This 60 mm square frame section holds a motor's brake and rear bearing; 30,000 a year. Behind its front face come the stator's 54 x 3 mm spigot, a 53.4 mm brake plate from 3.4 mm, a 52 mm yoke to 29 mm, a 28 x 8 mm bearing from 30.5 mm and a cover's 54 mm bore at 32.5 mm, sealed by a 51 x 1.5 mm O-ring; M2.5 screws from behind serve the yoke (22.4 mm radius; 20°, 140°, 260°), an earth post (22.4 mm; 70°) and a bearing plate (17 mm; 100°, 220°, 340°). From the axis, M3 frame and cover screws stand four-fold at (-26.7, 16.7) and (25.7, 15.7), a 2 mm dowel in front at (-26, -16), on top, at x = 2, 20 mm back, a 21 x 13.5 mm socket plate with M1.6 screws on 16 x 8.4 mm, over a 9 x 1 mm O-ring and the socket's 8 mm rim, where the brake's leads come out; corners clear M4 screws; loads are 1.7 N·m, 52 N radial, 128 N axial.

So many seats on one axis suit a casting that is turned where it matters. I die-cast it in A380 with 0.4 mm of stock and 0.9° of draft outside, then turn the mouth, brake room, bearing seat and rear spigot. The bearing seat is cut on jaws spread in the finished mouth, so it runs true to the stator.

The room is 52.2 mm, 0.1 mm a side round the yoke, and the walls on the flats are 2.9 to 3.8 mm, but under the brake socket 2.4 mm is left beneath the seal and 1.3 mm beneath the nearer screw holes. A 1.5 mm shoulder between yoke and bearing stops both. Round the bearing a cored ring pocket saves metal and leaves a 2.5 mm wall; three bosses in it take the plate's screws, and spot faces in its floor seat the yoke's screws on 4 mm of metal.

The bearing stands 1.7 mm proud, so the plate clamps it and not the housing. The rear spigot carries the O-ring groove. The socket's screw holes are blind, since they lie outside its seal.

The part in CadQuery (millimetres):

```python
"""Brake housing. Z runs rearward along the shaft from the motor's mounting face, so the housing's front face is at z = 73.
Y is up, and X points right as seen from behind."""

from math import cos, radians, sin, tan
import cadquery as cq

FRAME, CHANNEL, CHANNEL_R, EDGE_R = 60, 20, 5.5, 2  # the corner channels clear the M4 mounting screws
BODY_END = 73
HOUSING_END = 105.5
STOCK = 0.4  # left for the lathe on the casting
CORE_DRAFT = 3
CAST_R = 0.8
SPIGOT_D = 54
SPIGOT_LAND = 0.9
LEAD_IN = 0.3
TIE_XY = (-26.7, 16.7)
DOWEL_XY = (-26, -16)
DOWEL_D = 2
DOWEL_HOLE = 3.3
CLEAR_M3 = 3.4
CLEAR_M25 = 2.9
REAR_BEARING = (12, 28, 8, 17.1)
SEAT_PLAY = 0.01
REAR_BEARING_AT = 103.5
REAR_FACE = REAR_BEARING_AT + REAR_BEARING[2]
CLAMP_RECESS, CLAMP_GAP = 1.5, 0.2  # the bearing stands proud of the housing: its plate is centred on it, and clamps it
CLAMP_AT = REAR_FACE - CLAMP_RECESS
HOUSING_FACE = CLAMP_AT - CLAMP_GAP
EARTH_ANGLE = 70
EARTH_POST_R = 22.4
YOKE_D = 52
YOKE_L = 16.7
YOKE_END = 102
YOKE_AT = YOKE_END - YOKE_L
BRAKE_GAP = 0.2
ARMATURE_T = 2.9
DISC_T = 1
LINING_T = 1.2
ARMATURE_AT = YOKE_AT - BRAKE_GAP - ARMATURE_T
DISC_AT = ARMATURE_AT - LINING_T - DISC_T
BRAKE_PLATE_END = DISC_AT - LINING_T
BRAKE_ANGLE = 20
YOKE_SCREW_R = 22.4
HOUSING_DRAFT = 0.9
YOKE_PLAY, SHOULDER_D, HOUSING_MOUTH_END = 0.2, 24, BRAKE_PLATE_END + 0.5
HOUSING_CORE = (16.5, 24.7, 106.3)  # inner and outer radius and floor of the cored ring
SCREW_SEAT, SCREW_SEAT_D = 106, 5  # spot faces in that floor
COVER_SPIGOT = (HOUSING_END, HOUSING_FACE - HOUSING_END, 0.1, 51.7, 2)
CLAMP_ANGLE, CLAMP_R, CLAMP_BOSS_D, CLAMP_TAP = 100, 17, 6, 4.8
BRAKE_SOCKET_X, BRAKE_SOCKET_AT, SEAT_Y, SOCKET_SEAT = 2, 93, 29.3, (22, 14.5, 3)
SOCKET_SCREWS = (16, 8.4)
SOCKET_WAY = 8.5
SOCKET_SEAL = (11.4, 0.8)
SOCKET_TAP = 2.4  # blind, since the screws stand outside the seal
COVER_XY = (25.7, 15.7)
COVER_TAP = 7.2
THIRDS = (0, 120, 240)


def polar(r, angle):
    return r * cos(radians(angle)), r * sin(radians(angle))


def four_fold(x, y):
    return [(x, y), (-y, x), (-x, -y), (y, -x)]


def three_fold(r, angle):
    return [polar(r, angle + a) for a in THIRDS]


TIES, COVER_SCREWS = four_fold(*TIE_XY), four_fold(*COVER_XY)
EARTH_POST = polar(EARTH_POST_R, EARTH_ANGLE)
YOKE_SCREWS = three_fold(YOKE_SCREW_R, BRAKE_ANGLE)
CLAMP_SCREWS = three_fold(CLAMP_R, CLAMP_ANGLE)
PLATE_HOLES = [(i * SOCKET_SCREWS[0] / 2, j * SOCKET_SCREWS[1] / 2) for i in (-1, 1) for j in (-1, 1)]


def across(z):
    """The plane across the axis at station z."""
    return cq.Workplane("XY", origin=(0, 0, z))


def on_top(x, y, z):
    """A place on the socket side of the motor: its own z points up, its y to the front."""
    return cq.Workplane(cq.Plane(origin=(x, y, z), xDir=(1, 0, 0), normal=(0, 1, 0)))


def lean(depth, angle):
    return depth * tan(radians(angle))


def half_section(points, radius=0, rounded=()):
    """A section to revolve about Z, from (radius, z) points; the corners listed by number are rounded."""
    section = cq.Sketch().polygon([*points, points[0]])
    for k in rounded:
        section = section.vertices(cq.selectors.NearestToPointSelector((*points[k], 0))).fillet(radius).reset()
    return cq.Workplane("XZ").placeSketch(section)


def frame_outline(inset=0):
    """The square of the body with its four corner channels; inset is what draft takes off."""
    h, c = FRAME / 2 - inset, CHANNEL - inset
    points = [(h, -c), (h, c), (c, c), (c, h), (-c, h), (-c, c), (-h, c), (-h, -c), (-c, -c), (-c, -h), (c, -h), (c, -c)]
    inner = cq.selectors.BoxSelector((-c - 0.1, -c - 0.1, -1), (c + 0.1, c + 0.1, 1))
    return (
        cq.Sketch()
        .polygon([*points, points[0]])
        .vertices(-inner)
        .fillet(EDGE_R - inset)
        .reset()
        .vertices(inner)
        .fillet(CHANNEL_R + inset)
        .reset()
    )


def frame_length(wide_at, narrow_at, angle):
    """A length of the frame's section, drafted from one station to another."""
    sections = [frame_outline(lean(abs(z - wide_at), angle)).moved(cq.Location(cq.Vector(0, 0, z))) for z in (wide_at, narrow_at)]
    return cq.Workplane("XY").placeSketch(*sections).loft(ruled=True)


def spigot_points(spigot):
    """A spigot's outline from its shoulder rearward: land, O-ring groove, land, lead-in."""
    shoulder, length, play, root_d, width = spigot
    r, groove, end = (SPIGOT_D - play) / 2, groove_at(spigot), shoulder + length
    return [(r, shoulder), (r, groove), (root_d / 2, groove), (root_d / 2, groove + width), (r, groove + width), (r, end - LEAD_IN), (r - LEAD_IN, end)]


def groove_at(spigot):
    shoulder, length, *_, width = spigot
    return shoulder + length - SPIGOT_LAND - width


def cast_boss(d, root, top):
    """A pilot or spigot as cast: with stock, draft and a radius at its root."""
    r, sunk = d / 2 + STOCK, root + (root - top) / 4
    foot = r + lean(abs(top - root), CORE_DRAFT)
    return half_section([(0, sunk), (foot + 1, sunk), (foot + 1, root), (foot, root), (r, top), (0, top)], CAST_R, (3,)).revolve()


def cored_ring(inner, outer, floor, top):
    """The section of a drafted ring pocket that opens rearward."""
    slope = lean(top - floor, CORE_DRAFT)
    return half_section([(inner, top), (inner + slope, floor), (outer - slope, floor), (outer, top)], CAST_R, (1, 2))


def housing_casting():
    inner, outer, floor = HOUSING_CORE
    front, top = BODY_END - STOCK, HOUSING_FACE + STOCK
    room_r, seat_r = (YOKE_D + YOKE_PLAY) / 2 - STOCK / 2, REAR_BEARING[1] / 2 - STOCK / 2
    clamp_bosses = across(floor).pushPoints(CLAMP_SCREWS).circle(CLAMP_BOSS_D / 2).extrude(top - floor, taper=CORE_DRAFT)
    # the brake's room from the front, the bearing seat from the rear
    bore = half_section([(0, front), (SPIGOT_D / 2 - STOCK / 2, front), (SPIGOT_D / 2 - STOCK, HOUSING_MOUTH_END - STOCK), (room_r, HOUSING_MOUTH_END - STOCK),
                         (room_r - 1.5 * STOCK, YOKE_END - STOCK), (SHOULDER_D / 2 - 1.5 * STOCK, YOKE_END - STOCK), (SHOULDER_D / 2 - STOCK, REAR_BEARING_AT + STOCK),
                         (seat_r - 1.5 * STOCK, REAR_BEARING_AT + STOCK), (seat_r, top), (0, top)], CAST_R, (4, 7)).revolve()
    return (
        frame_length(front, HOUSING_END + STOCK, HOUSING_DRAFT)
        .union(cast_boss(SPIGOT_D, HOUSING_END + STOCK, top))
        .cut(cored_ring(inner, outer, floor, top).revolve())
        .union(clamp_bosses)
        .cut(bore)
    )


mouth_r, mouth_end, room_r, seat_r = SPIGOT_D / 2, HOUSING_MOUTH_END, (YOKE_D + YOKE_PLAY) / 2, (REAR_BEARING[1] + SEAT_PLAY) / 2
# turned all round: mouth, brake room, bearing seat, spigot
turned = half_section([(FRAME, BODY_END), (mouth_r + LEAD_IN, BODY_END), (mouth_r, BODY_END + LEAD_IN), (mouth_r, mouth_end), (room_r + LEAD_IN, mouth_end),
                       (room_r, mouth_end + LEAD_IN), (room_r, YOKE_END), (SHOULDER_D / 2, YOKE_END), (SHOULDER_D / 2, REAR_BEARING_AT), (seat_r, REAR_BEARING_AT),
                       (seat_r, HOUSING_FACE - LEAD_IN), (seat_r + LEAD_IN, HOUSING_FACE), *spigot_points(COVER_SPIGOT)[::-1],
                       (FRAME, HOUSING_END)]).revolve()
housing = housing_casting().intersect(turned)
housing = (
    housing.copyWorkplane(across(HOUSING_END))
    .pushPoints(TIES)
    .hole(CLEAR_M3, HOUSING_END - BODY_END)
    .pushPoints(COVER_SCREWS)
    .hole(3, COVER_TAP)
)
housing = (
    housing.copyWorkplane(cq.Workplane(cq.Plane(origin=(0, 0, BODY_END), xDir=(1, 0, 0), normal=(0, 0, -1))))
    .pushPoints([(DOWEL_XY[0], -DOWEL_XY[1])])
    .hole(DOWEL_D, DOWEL_HOLE)
)
housing = (
    housing.copyWorkplane(across(HOUSING_FACE))
    .pushPoints(CLAMP_SCREWS)
    .hole(2.5, CLAMP_TAP)
    .pushPoints([*YOKE_SCREWS, EARTH_POST])
    .cboreHole(CLEAR_M25, SCREW_SEAT_D, HOUSING_FACE - SCREW_SEAT, HOUSING_FACE - YOKE_END)
)
# seat of the brake socket
seat_l, seat_w, seat_corner_r = SOCKET_SEAT
housing = (
    housing.copyWorkplane(on_top(BRAKE_SOCKET_X, SEAT_Y, BRAKE_SOCKET_AT))
    .placeSketch(cq.Sketch().rect(seat_l, seat_w).vertices().fillet(seat_corner_r).reset())
    .cutBlind(1)
    .pushPoints([(0, 0)])
    .cboreHole(SOCKET_WAY, SOCKET_SEAL[0], SOCKET_SEAL[1], 7)
    .pushPoints(PLATE_HOLES)
    .hole(1.6, SOCKET_TAP)
)

result = housing
```
